Design the piece that joins a model aircraft's propeller to its motor shaft. We need 40,000 a year.

All distances run aft from the motor's rear face, along the shaft.
- The shaft is plain, 2 mm in diameter, and ends at 6 mm.
- A foam pod surrounds the motor. Its rear rim is at 3 mm, with a 20.5 mm opening.
- The propeller's hub is 8 mm long with a 3.1 mm bore. Its front face must stand at least 5 mm behind the pod's rim.
- An M3 nut, threaded 5.5 mm deep, clamps the hub from behind.
- The propeller turns at 10,800 rpm, takes up to 0.018 N·m, and pushes forward with 1.1 N.
- It must run true, come off the shaft with the motor in place, and weigh little.

Running true at 10,800 rpm calls for a turned part, with bore and stud on one axis. Aluminium 6061 keeps it light and takes the threads.

The body is 8 mm in diameter and 7.5 mm long. It starts 1.5 mm behind the motor, so it can't rub, and takes 4.5 mm of shaft in a reamed bore. Its shoulder lies 9 mm from the motor, which puts the hub 6 mm behind the pod's rim.

An M2 set screw grips the shaft. Its axis is 4.3 mm behind the motor, so it lies outside the pod and a key reaches it from the side. The 3 mm wall there gives it a full-length thread.

The stud is 13 mm long: 8 mm for the hub and 5 mm for the nut. Only its last 7 mm is threaded, so most of the hub sits on plain metal. The set screw alone carries torque and thrust, so its grip needs a slip test.

The model, in CadQuery:

```python
"""Propeller adapter. z runs aft from its front face, which lies 1.5 mm behind the motor's rear face."""

import cadquery as cq

MOTOR_SHAFT = 2
ADAPTER_D = 8
ADAPTER_BODY = 7.5
ADAPTER_STUD = 13
ADAPTER_BORE = 5.5
GRUB_Z = 2.8
PROP_THREAD = 3
SET_SCREW = 2
EDGE_BREAK = 0.3

r, stud, top = ADAPTER_D / 2, PROP_THREAD / 2, ADAPTER_BODY + ADAPTER_STUD

adapter = (
    cq.Workplane("XZ")
    .polyline([
        (MOTOR_SHAFT / 2, 0), (r - EDGE_BREAK, 0), (r, EDGE_BREAK), (r, ADAPTER_BODY),
        (stud, ADAPTER_BODY), (stud, top - 0.4), (stud - 0.4, top), (0, top),
        (0, ADAPTER_BORE + 0.57), (MOTOR_SHAFT / 2, ADAPTER_BORE),
    ])
    .close()
    .revolve(360, (0, 0), (0, 1))
)
grub = cq.Workplane("YZ").center(0, GRUB_Z).circle(SET_SCREW / 2).extrude(r + 1)  # M2

result = adapter.cut(grub)
```
